Seal a resin tank's lid. The tank's shell is 260 mm outside with a 1.5 mm wall, and its upper rim lies level with the top of a flange welded round it; a gap of 0.1 mm runs between the two. Flange and lid share one outline: a 290 mm disc with four lobes, 30 mm wide, centred 150 mm out on the diagonals. An M10 eye bolt clamps each lobe.

Inside are epoxy or polyurethane components under 0.5 bar of air; the safety valve opens at 0.7. The lid comes off for cleaning, and what has dried on the seal must peel away. There are two tanks a machine, so 120 seals a year.

Four bolts stand 212 mm apart, so the seal must be soft enough to fill the joint between them. I take 2 mm silicone sheet. Epoxy and polyurethane hardly stick to it, so dried resin peels off when the lid is opened.

The outline follows the lid and flange with its lobes, and 11 mm holes let the M10 bolts through, which then keep the seal from shifting. The bore is 256 mm, slightly less than the shell's 257 mm inside. The seal therefore covers the whole rim and the seam between shell and flange, where resin would otherwise creep in and harden.

At 0.7 bar the lid lifts with 0.07 x π x 256² / 4 = 3.6 kN, or 0.9 kN a bolt. Tightened by 15%, to 1.7 mm, the seal has some spring left to follow the lid. At 120 a year, laser cutting needs no die.

The part in OpenSCAD (millimetres):

```openscad
// Gasket.

$fn = 360;

TANK_D = 260;
GASKET_T = 2;
LID_D = 290;
LOBE_R = 150;
LOBE_D = 30;
CLEAR_10 = 11;
eps = 0.01;

// Four spots on the diagonals.
module ring(radius) {
    for (a = [45 : 90 : 315])
        rotate(a) translate([radius, 0]) children();
}

module eared(d, ear_r, ear_d, blend) {
    offset(r = -blend) offset(delta = blend) {
        circle(d = d);
        ring(ear_r) circle(d = ear_d);
    }
}

module lobed() {
    eared(LID_D, LOBE_R, LOBE_D, 8);
}

module gasket() {
    difference() {
        linear_extrude(GASKET_T) lobed();
        translate([0, 0, -eps]) {
            cylinder(d = TANK_D - 4, h = GASKET_T + 2 * eps);
            ring(LOBE_R) cylinder(d = CLEAR_10, h = GASKET_T + 2 * eps);
        }
    }
}

gasket();
```
